- Closes the air channel behind a small fan in a robot's upper arm and keeps fingers and leads out of the blades.
- Datum: the arm cheek's inner face, and the fan's centre line.
- Cheek: a recess 46.4 mm wide and 1.8 mm deep, from 36.2 mm below the fan's centre to 23.2 mm above it.
- Arm housing: lies flat against the cheek's inner face up to 31 mm below the fan's centre.
- Fan: 40 x 40 x 10 mm, its near side 6 mm behind the face, holes on a 32 mm square. M3 screws come through the cheek and the upper two holes and end 1 mm behind the face.
- The forearm swings past within 1 mm of the face, so nothing may stand proud.
- Air up to about 60 °C. 60 a year.

With a forearm passing 1 mm away, no screw head can sit on this cover. It takes the fan's own screws from behind instead.

The cover is a plate of 46 x 59 x 1.6 mm, which lies flush in its recess with 0.2 mm of play behind it. Two bosses, 8 mm across, reach 6 mm back from the cheek's face to the fan and hold M3 threaded inserts. The two screws thus clamp cheek, fan and cover together.

Only the top is screwed. The bottom 5 mm lies behind the arm's housing, which keeps that edge in place. The plate has no vents, so the fan has to draw its air up through the arm.

It is printed solid in PETG, flat side down, with the bosses pointing up and no support.

The model, in CadQuery:

```python
"""Fan cover, drawn in place in the arm: the cheek's inner face is y = 36, the fan's centre x = 0, z = 172.

Y runs into the cheek, Z up the arm. For printing, the flat side at y = 36 goes down on the bed.
"""

import cadquery as cq


def pair(u, v):
    return [(-u, v), (u, v)]


INSERT_LEN = {3: 5, 4: 6}
GAP = 36  # the cheek's inner face, along Y
FAN_Z = 172
FAN_Y = (42, 52)
FAN_SQUARE = 32
FAN_COVER_W, FAN_COVER_Z, FAN_COVER_T = 46, (136, 195), 1.6
FAN_SCREWS = pair(FAN_SQUARE / 2, FAN_Z + FAN_SQUARE / 2)


def insert_holes(body, d, mouth, at, beyond=2):
    return (
        body.copyWorkplane(cq.Workplane("XZ", origin=(0, mouth, 0)))
        .pushPoints(at)
        .circle((d + 1) / 2)
        .cutBlind(INSERT_LEN[d] + beyond)
    )


cover = (
    cq.Workplane("XZ", origin=(0, GAP, 0))
    .center(0, sum(FAN_COVER_Z) / 2)
    .rect(FAN_COVER_W, FAN_COVER_Z[1] - FAN_COVER_Z[0])
    .extrude(-FAN_COVER_T)
    .edges("|Y")
    .chamfer(1)
)
cover = (
    cover.copyWorkplane(cq.Workplane("XZ", origin=(0, GAP, 0)))
    .pushPoints(FAN_SCREWS)
    .circle(8 / 2)
    .extrude(-(FAN_Y[0] - GAP))
)
cover = insert_holes(cover, 3, FAN_Y[0], FAN_SCREWS)

result = cover
```
